A small robot arm swivels on a turntable, driven by a standard servo that hangs shaft-down over the axis. Design the piece that holds the servo to the turntable. Datum: the turntable axis, with x towards the servo's lead end.

- Below: four M3 threaded pillars on a 48 mm circle, at 45° to x. Their tops are at height 0.
- Servo: case 40.8 x 20 mm, shaft 10.2 mm from the lead end, four 4.5 mm lug holes at 48.5 x 10 mm. The lugs' lower faces belong at height 2 mm.
- The horn is already fixed on the axis. The servo comes down from above and must be able to shift about 0.5 mm any way to find it, before it is locked.
- Stall torque is 1.08 N m.
- The turntable's side walls stand 61 mm apart.
- Dry indoor use; 500 a year.

The gap between pillar tops and lugs is 2 mm, so a flat plate of 2 mm aluminium 5052-H32 fills it, laser-cut and tapped.

The servo has to settle on a horn that it cannot move. Its window is therefore 42 x 21.2 mm, which leaves 0.6 mm all round the case. The lugs are held by M3 screws, which have 0.75 mm of play in the 4.5 mm holes. After a shift of 0.5 mm a 5.5 mm screw head only just reaches the hole's rim on one side, so each screw gets a 7 mm washer. Nobody can hold nuts under the plate once it is in place, so the four holes are tapped M3 in the plate itself, four turns deep.

The pillar screws pass through 3.4 mm holes. At stall each takes 1.08 / 0.024 / 4 = 11 N, so strength does not decide the outline. The plate is 42 mm wide round the pillars and narrows towards the far lugs, where it ends 40 mm from the axis. The thinnest web, between lug hole and window, is about 1.75 mm.

The model, in CadQuery:

```python
"""Base servo plate."""

import cadquery as cq

T = 2
M3 = 3.4
SERVO_L = 40.8
SERVO_NOSE = 10.2
SERVO_MID = SERVO_NOSE - SERVO_L / 2
LUG_PITCH = (48.5, 10)
FLOAT_WINDOW = (42, 21.2)
CLAMP_PCD = 48


def both_sides(*corners):
    """The corners, and their mirror image about the x axis."""
    return [*corners, *[(x, -y) for x, y in reversed(corners)]]


window = (
    cq.Workplane("XY")
    .center(SERVO_MID, 0)
    .rect(*FLOAT_WINDOW)
    .extrude(T)
    .edges("|Z")
    .fillet(1)
)

plate = (
    cq.Workplane("XY")
    .polyline(both_sides((21, 21), (-21, 21), (-27, 14), (-40, 12)))
    .close()
    .extrude(T)
    .edges("|Z")
    .fillet(3)
    .cut(window)
    .faces(">Z")
    .workplane(origin=(SERVO_MID, 0, 0))
    .rarray(*LUG_PITCH, 2, 2)
    .hole(3)
    .faces(">Z")
    .workplane(origin=(0, 0, 0))
    .polarArray(CLAMP_PCD / 2, 45, 360, 4)
    .hole(M3)
)

result = plate
```
